In our servo, two hardened pins 1.47 mm across carry the gears. Each pin's lower end is fixed in a moulded nylon seat, and on its own it would work loose there. I need a bush between the two.

The seat's face is height zero. Its pocket is 3.0 mm across and 1.7 mm deep, with a 0.3 mm chamfer at the mouth. A steel gear turns on the pin just above, its lower end at 0.35 mm, and rests on the bush when the servo stands upright. The pin is pressed in from above after the bush and must then stay put.

At stall the worse of the two pins pushes sideways on its bush with up to 75 N, in either direction. Grease is present. One type serves both pins: 100,000 a year.

The bush widens the pin's footing. Of the body's 1.5 mm, the chamfers at the pocket's mouth and at the body's lower end leave 0.9 mm that bears. Over that length, 75 N on the bare pin would press the nylon with 57 MPa; on a 3 mm body it is 28 MPa.

I turn it from phosphor bronze, because the gear also rubs on it. A flange 4 mm across and 0.3 mm thick is the thrust face and stops the bush at the right depth, leaving the gear 0.05 mm of float.

The bore is 1.45 mm, a 0.02 mm press on the pin, with a 0.3 mm chamfer at the top to start it. The body is 3.03 mm across and gets a knurl that bites into the nylon. It is 0.2 mm shorter than the pocket, so the flange seats even with scraped plastic below.

CAD program (FreeCAD, mm):

```python
"""Deck bush. The body is drawn plain at its turned size; its knurl stands 0.1 mm a side higher."""

import FreeCAD as App
import Part
from FreeCAD import Vector

LEAD_IN = 0.3
DECK_BUSH_BORE = 1.45
BUSH_SEAT_D = 3
BUSH_GRIP = 0.03
BUSH_L = 1.5
BUSH_FLANGE_D = 4
BUSH_FLANGE_T = 0.3


def half_section(points):
    """The half section of a round piece from (radius, z) corners, ready to be revolved about Z."""
    corners = [Vector(r, 0, z) for r, z in points]
    return Part.Face(Part.makePolygon(corners + corners[:1]))


bore = DECK_BUSH_BORE

body_r, bore_r = (BUSH_SEAT_D + BUSH_GRIP) / 2, bore / 2
bush = half_section([
    (bore_r, -BUSH_L), (body_r - LEAD_IN, -BUSH_L), (body_r, LEAD_IN - BUSH_L), (body_r, 0), (BUSH_FLANGE_D / 2, 0),
    (BUSH_FLANGE_D / 2, BUSH_FLANGE_T), (bore_r + LEAD_IN, BUSH_FLANGE_T), (bore_r, BUSH_FLANGE_T - LEAD_IN),
]).revolve(Vector(0, 0, 0), Vector(0, 0, 1), 360)

result = bush
Part.show(result)
```
